Stacks of circuit board panels sit on a drilling table by two pins. This part receives the front pin, which fixes the stack's position.

Datum: the pin's axis on the table top; x right, y back.
- Pin: 3.175 mm, hanging to 5 mm above the table. An operator lowers it in without seeing it.
- The stack rests on a plate whose top is 15 mm above the table, and must not rest on this part. The plate's window runs from x -13 to 52 and y ±21.
- Table: M4 threads at y ±13. The part must shift slightly before tightening, to be set to a gauge pin in the spindle.
- Air clamp from the right: M8 stud 6 mm long, axis 7.5 mm up. Its 3 mm plunger ends 15.4 mm beyond the stud's shoulder, moves out 2 mm more and pushes with 40 N.
- An 8 kg stack accelerates at 6 m/s², so up to 48 N along y.
- 240 a year, in abrasive glass dust.

The hole meets a pin at every load, in glass dust, so I choose stainless steel rather than aluminium. Grade 303 machines cleanly; the block is milled and passivated.

It is 28 x 38 mm and 14.8 mm high, 0.2 mm below the plate, so the stack never sits on it. The hole is 3.2 mm, with a funnel 7.2 mm wide at the top to catch a pin lowered blind.

An M8 thread in the right face takes the air clamp, and a 3.1 mm bore leads its plunger into the hole. The face lies 18 mm from the axis. The released plunger therefore stops 2.6 mm from the axis, clear of the pin; driven out, it presses the pin against the far wall and takes up the play in x.

Two 4.5 mm holes for M4 screws allow 0.25 mm of shift each way for setting. Their heads sink 6.8 mm, below the top.

The part in FreeCAD (millimetres):

```python
"""Pin bush. Its screws are tightened while a gauge pin in the station's own spindle stands in its hole."""

import FreeCAD as App
import Part
from FreeCAD import Vector

EX = Vector(1, 0, 0)
EZ = Vector(0, 0, 1)
PITCHES = {3: 0.5, 4: 0.7, 5: 0.8, 6: 1, 8: 1.25, 10: 1.5, 12: 1.75, 16: 2, 20: 2.5, 24: 3}
CLEAR = {3: 3.4, 4: 4.5, 5: 5.5, 6: 6.6, 8: 9, 10: 11, 12: 13.5, 16: 17.5, 20: 22}
COUNTERBORE = {4: 8, 5: 10, 6: 11, 8: 15, 10: 18, 12: 20}
PIN_HOLE = 3.2
PIN_FUNNEL = 2
PIN_BUSH_XS = (-10, 18)
PIN_BUSH_HALF = 19
PIN_BUSH_H = 14.8
PLUNGER_Z = 7.5
PLUNGER_D = 3
CLAMP_STUD = 6
PIN_BUSH_HOLES = [Vector(0, -13, 0), Vector(0, 13, 0)]


def moved(points, by):
    return [p + by for p in points]


def drilled(shape, points, out, d, depth):
    """Holes whose mouths lie at the points and look toward out."""
    for p in points:
        shape = shape.cut(Part.makeCylinder(d / 2, depth, p, out * -1))
    return shape


def tapped(shape, points, out, size, depth):
    """Blind threads; the tap drill runs three pitches further."""
    pitch = PITCHES[size]
    shape = drilled(shape, points, out, round(size - pitch, 1), depth + 3 * pitch)
    return drilled(shape, points, out, size, depth)


def counterbored(shape, points, out, size, depth, sink):
    shape = drilled(shape, points, out, CLEAR[size], depth)
    return drilled(shape, points, out, COUNTERBORE[size], sink)


def seat(shape, points, out, d, depth, lead_in):
    """Fitting bores, each with a lead-in chamfer."""
    shape = drilled(shape, points, out, d, depth)
    for p in points:
        shape = shape.cut(Part.makeCone(d / 2, d / 2 + lead_in, lead_in, p - out * lead_in, out))
    return shape


side = Vector(PIN_BUSH_XS[1], 0, PLUNGER_Z)
bush = Part.makeBox(
    PIN_BUSH_XS[1] - PIN_BUSH_XS[0],
    2 * PIN_BUSH_HALF,
    PIN_BUSH_H,
    Vector(PIN_BUSH_XS[0], -PIN_BUSH_HALF, 0),
)
bush = seat(bush, [EZ * PIN_BUSH_H], EZ, PIN_HOLE, PIN_BUSH_H, PIN_FUNNEL)
bush = counterbored(bush, moved(PIN_BUSH_HOLES, EZ * PIN_BUSH_H), EZ, 4, PIN_BUSH_H, PIN_BUSH_H - 8)
bush = tapped(bush, [side], EX, 8, CLAMP_STUD + 2)
bush = drilled(bush, [side], EX, PLUNGER_D + 0.1, side.x)

result = bush.removeSplitter()
Part.show(result)
```
